A laser fibre and two air hoses, in a 28 mm bundle, reach a moving carriage from behind and enter an upright cable chain. One bracket must hold both.

Origin: midway between two M5 threads, 40 mm apart vertically, in the carriage's rear face. Axes: right, rearward, up.

- Chain end, centre at (40.5, 184, 47): 44 mm wide, turned 12° to the right of straight back. Its right side has two M5 inserts, 20 mm apart vertically.
- Bundle clamp, centre at (57.5, 264, -167), in the chain's plane. The bundle climbs forward through it, 30° from vertical. Two M6 screws, 40 mm apart, pass across the bundle's line.
- Keep above -235 mm, where another chain lies.
- The bundle pulls up to 50 N in any direction and must not bend sharply.
- 60 a year.

Chain end and clamp share one plane, so a single flat web can hold both, with a foot folded off it for the carriage. I choose 5 mm 5052-H32 aluminium. It is light on a moving axis and takes a cold fold, here with an 8 mm inside radius.

The foot is 64 mm high, and the fold is 78°, which turns the web the 12° that the chain needs. The web lies against the chain's right side and has two holes for its inserts. From there a tail runs down and back to the clamp, where it is 58 mm wide. Its end is tilted 30°, so the bundle enters the chain in a gentle curve.

The worst pull is sideways at the clamp, about 270 mm from the foot's screws. The section through their holes sees 50 × 270/221 = 61 MPa, well within this alloy's strength.

The inside corner where the tail begins has a 10 mm radius to avoid a crack. The edges are tumbled smooth because hoses lie near them, and the part is anodised black.

CAD program (build123d, mm):

```python
"""Arch bracket. Its origin lies 29 mm to the right of the brief's; the axes are the same."""

import math
from typing import NamedTuple
from build123d import *

LEFT = (-1, 0, 0)
REAR = (0, 1, 0)
FRONT = (0, -1, 0)
CLEAR = {3: 3.4, 4: 4.5, 5: 5.5, 6: 6.6, 8: 9, 10: 11}
SHEET = 2
BEND_R = 2
PLATE = 12
CARRIAGE = (144, 130)
EAR_TOP = 80
BUFFER_L = 16


class Nut(NamedTuple):
    """A ball screw and its flanged nut to DIN 69051."""
    screw: float
    lead: float
    body: float
    flange: float
    flats: float
    circle: float
    bolt: int
    length: float


class Module(NamedTuple):
    """Places along a module, from its idle end."""
    name: str
    length: float
    motor: float  # the motor's flange
    low: float  # the carriage's middle on the first buffers
    travel: float  # from buffer to buffer
    pose: float
    rail: float
    nut: Nut
    overrun: float  # from a limit sensor's trip to the buffer
    blade: tuple  # the flag's ends, from the carriage's middle
    floor_screws: tuple

    @property
    def high(self):
        return self.low + self.travel

    @property
    def stops(self):
        return self.low - CARRIAGE[1] / 2 - BUFFER_L, self.high + CARRIAGE[1] / 2 + BUFFER_L

    @property
    def middle(self):
        return self.low + self.travel / 2

    @property
    def sensors(self):
        return self.low + self.overrun + self.blade[0], self.high - self.overrun + self.blade[1]


NUT_20 = Nut(20, 10, 36, 58, 44, 47, 6, 57)
Y_MODULE = Module("Y", 980, 829, 106, 542, 280, 700, NUT_20, 20, (-31, 244), ())
Y_START = 1142
SADDLE_Y = Y_START - Y_MODULE.pose
SADDLE_FRONT_V = 35
BEAM_Y = SADDLE_Y - SADDLE_FRONT_V - PLATE / 2
ADAPTER_T = 16
ADAPTER_Y = BEAM_Y - EAR_TOP - ADAPTER_T
Z_PLATE_T = 20
Z_PLATE_Y = ADAPTER_Y - EAR_TOP - Z_PLATE_T


class Chain(NamedTuple):
    """A drag chain: a fixed run, a half turn and a moving run."""
    pitch: float
    height: float
    width: float
    bars: tuple  # outside and inside the bend
    fixed: int
    moving: int

    @property
    def rise(self):
        return self.pitch / math.sin(math.radians(18))


CHAIN_END = 38
ARCH = Chain(35, 36, 44, (34, 30), 4, 2)
ARCH_R = 200
ARCH_AT = (-95, 925, 1830)
ARCH_YAW = 12
ARCH_PLATE_T, ARCH_FOLD_R, ARCH_SCREWS, ARCH_ROOT, ARCH_ROOT_Z, ARCH_ROOT_X, ARCH_ROOT_SCREWS = 5, 8, 20, (40, 64), 1624, 29, 40  # its two brackets
TAIL_LEAN, TAIL_L, TAIL_W = 30, 110, 58  # the bundle's lean in the clamp, its straight run above it, and the tail's width there
BUNDLE_CLAMP = (59, 30, 42)
BUNDLE_CLAMP_SCREWS = 40


def polar(r, degrees):
    return r * math.cos(math.radians(degrees)), r * math.sin(math.radians(degrees))


def aimed(spots, way):
    return Locations(*[Plane(spot, z_dir=way).location for spot in spots])


ON_BASE = (Align.CENTER, Align.CENTER, Align.MIN)


def span(size, middle=0):
    return middle - size / 2, middle + size / 2


def boss(spots, way, d, length, mode=Mode.ADD):
    with aimed(spots, way):
        Cylinder(d / 2, length, align=ON_BASE, mode=mode)


def drill(spots, way, d, depth):
    boss(spots, way, d, depth, Mode.SUBTRACT)


def holes(spots, d):
    """Round holes in a sketch."""
    with Locations(*spots):
        Circle(d / 2, mode=Mode.SUBTRACT)


def rounded(points, radii):
    """An outline whose corners have the given radii, by their number."""
    with BuildSketch() as outline:
        Polygon(*points, align=None)
        for i, r in radii.items():
            fillet(outline.vertices().sort_by_distance(points[i])[0], r)
    return outline.sketch


def strip(line, t=SHEET, r=BEND_R):
    """The section of bent sheet that lies to the left of a line."""
    points = [Vector(*p) for p in line]
    ways = [(b - a).normalized() for a, b in zip(points, points[1:])]
    lefts = [Vector(-w.Y, w.X) for w in ways]
    other = [p + (m + n) * t / (1 + m.dot(n)) for p, m, n in zip(points, lefts[:1] + lefts, lefts + lefts[-1:])]
    radii = {}
    for i, (a, b) in enumerate(zip(ways, ways[1:]), 1):
        radii[i], radii[2 * len(points) - 1 - i] = (r + t, r) if a.cross(b).Z > 0 else (r, r + t)
    corners = [(p.X, p.Y) for p in points + other[::-1]]
    return rounded(corners, radii)


ARCH_FRAME = Pos(ARCH_AT) * Rot(0, 0, -ARCH_YAW) * Plane((0, 0, 0), FRONT, LEFT).location  # from the foot of the bend: x forward, y up, z to the left
ARCH_ENDS = [-links * ARCH.pitch - CHAIN_END / 2 for links in (ARCH.fixed, ARCH.moving)]  # the middles of its end brackets, below the bend
TAIL_FRAME = Pos(-ARCH_R, ARCH_ENDS[0] - CHAIN_END / 2) * Rot(0, 0, -TAIL_LEAN) * Pos(ARCH_R, -TAIL_L)  # in the arch's frame: the bundle in the tail's clamp, y up along it


def arch_root(end):
    """Where the outside of the web meets the carriage's rear face (end 0, this bracket); end 1 is the chain's other bracket."""
    y, aside, yaw = (ADAPTER_Y + ADAPTER_T, Z_PLATE_Y)[end], ARCH.width / 2 + (ARCH_PLATE_T, 0)[end], math.radians(ARCH_YAW)
    return Pos(ARCH_AT[0] + (y - ARCH_AT[1]) * math.tan(yaw) + aside / math.cos(yaw), y, ARCH_ROOT_Z) * Rot(0, 0, 180 * end)


end = 0

(foot, high), t, start = ARCH_ROOT, ARCH_PLATE_T, ARCH_FOLD_R + 2 * ARCH_PLATE_T
lean = polar(1, 90 - ARCH_YAW)
web = Plane((0, 0, 0), (*lean, 0), (lean[1], -lean[0], 0))
reach, rise, _ = web.to_local_coords((arch_root(end).inverse() * ARCH_FRAME * Pos(2 * ARCH_R * end, ARCH_ENDS[end])).position)
(near, far), (low, top) = span(ARCH.height - 8, reach), span(CHAIN_END, rise)
with BuildPart() as part:
    extrude(strip([(-foot, 0), (0, 0), polar(start, 90 - ARCH_YAW)], t, ARCH_FOLD_R), high / 2, both=True)
    with BuildSketch(web) as outline:
        Polygon((start, -high / 2), (start + t, -high / 2), (far, low), (far, top), (near, top), (start + t, high / 2), (start, high / 2), align=None)
        if end == 0:
            on_tail = lambda x, y: tuple(web.to_local_coords((arch_root(end).inverse() * ARCH_FRAME * TAIL_FRAME * Pos(x, y)).position))[:2]
            tip = [on_tail(s * TAIL_W / 2, -BUNDLE_CLAMP[1] / 2) for s in (1, -1)]
            add(rounded([(far, top), (near, top), (far - TAIL_W, low), *tip], {3: 4, 4: 4}))
            fillet(outline.vertices().sort_by_distance((far - TAIL_W, low))[0], 2 * t)
            holes([on_tail(x, 0) for x in span(BUNDLE_CLAMP_SCREWS)], CLEAR[6])
        holes([(reach, z) for z in span(ARCH_SCREWS, rise)], CLEAR[5])
    extrude(amount=-t)
    drill([(-ARCH_ROOT_X, 0, z) for z in span(ARCH_ROOT_SCREWS)], REAR, CLEAR[5], t)

result = part.part
```
